At the undriven end of each track, two plate wheels turn together on a fixed axle. I need the hub that joins them, 120 a year.

The wheels are 15 mm thick, with inner faces 56 mm apart so that the belt's guide lugs pass between them at radii above 102 mm. Each has a 64.4 mm bore and three 11 mm holes on a 94 mm circle.

Two sealed 6205 bearings with C3 clearance, 25 × 52 × 15 mm, sit against a 30 mm collar on the axle and occupy 20 to 35 mm on each side of the middle. Circlips to DIN 472, 52 × 2, are in stock. The outer rings turn with the hub.

The belt pulls with 8.6 kN at peak. Mud and water are normal.

Since the outer rings turn under a load of fixed direction, they must be tight in the hub or they will creep. The seats are therefore 51.98 mm, in C45 steel turned from bar.

The body is 118 mm in diameter and 56 mm long, which sets the wheel spacing and leaves 6.5 mm of metal outside the bolt holes. A 64 mm pilot, 15 mm long, centres a wheel at each end. Pilot and bearing seat of an end are turned in one set-up, so the pilot runs true to its bearing. The wheel has 0.4 mm of play on it and can sit up to 0.2 mm off centre, which is little for a track wheel.

Inner shoulders set the bearings 40 mm apart. Grooves of 55 mm diameter and 2.15 mm width take the circlips and leave 4.5 mm of wall in the pilot. The 36 mm bore between the shoulders clears the axle's collar by 3 mm all round. Three 11 mm holes run right through for long bolts.

CAD program (FreeCAD, mm):

```python
"""Idler hub."""

import FreeCAD as App
import Part
from FreeCAD import Vector

SIDES = (1, -1)  # the hub's two ends, toward +z and -z
B6205 = dict(bore=25, od=52, w=15, rim=33.6, groove=55, slot=2.15)
SEAT_N7 = 0.02
DISC_T = 15
HUB_D = 64
HUB_PCD = 94
IDLER_HUB_D, IDLER_GAP, IDLER_SPAN, IDLER_BORE, IDLER_BOLTS = 118, 56, 40, 36, 3
THREAD = {3: (0.5, 2.5, 3.4), 5: (0.8, 4.2, 5.5), 6: (1, 5, 6.6), 8: (1.25, 6.8, 9), 10: (1.5, 8.5, 11), 12: (1.75, 10.2, 13.5)}


def clear(d):
    """Radius of the clearance hole for a screw."""
    return THREAD[d][2] / 2


def both_ways(half):
    """A turned outline (radius, z), completed by its mirror image below z = 0."""
    return half + [(r, -z) for r, z in reversed(half)]


def turned(outline):
    """The half section of a turned piece, from its (radius, z) corners."""
    points = [Vector(r, 0, z) for r, z in outline]
    return Part.Face(Part.makePolygon(points + points[:1]))


def seat_outline(bearing, span, end, bore):
    """One end of a hub's bore, from its mouth: lead-in, N7 seat, a shoulder for the outer ring, room for the seal."""
    seat, floor = (bearing["od"] - SEAT_N7) / 2, span / 2
    return [(seat + 0.5, end), (seat, end - 1), (seat, floor), (seat - 3, floor), (seat - 3, floor - 1), (bore / 2, floor - 1)]


def circlip_z(bearing, span):
    return span / 2 + bearing["w"]


def idler_hub_outline():
    end, face = IDLER_GAP / 2 + DISC_T, IDLER_GAP / 2
    return [(HUB_D / 2 - 1, end), (HUB_D / 2, end - 1), (HUB_D / 2, face), (IDLER_HUB_D / 2 - 1, face), (IDLER_HUB_D / 2, face - 1)]


outline = idler_hub_outline()
bearing = B6205
span = IDLER_SPAN
bore = IDLER_BORE
bolts = IDLER_BOLTS

end = outline[0][1]
inside = seat_outline(bearing, span, end, bore)
section = turned(both_ways(outline) + both_ways(inside)[::-1])
hub = section.revolve(Vector(0, 0, 0), Vector(0, 0, 1), 360)

cuts = []
for s in SIDES:
    z = s * (circlip_z(bearing, span) + bearing["slot"] / 2) - bearing["slot"] / 2
    cuts.append(Part.makeCylinder(bearing["groove"] / 2, bearing["slot"], Vector(0, 0, z)))
for i in range(bolts):
    hole = Part.makeCylinder(clear(10), 2 * end, Vector(HUB_PCD / 2, 0, -end))
    cuts.append(hole.rotated(Vector(0, 0, 0), Vector(0, 0, 1), i * 360 / bolts))

result = hub.cut(cuts)
Part.show(result)
```
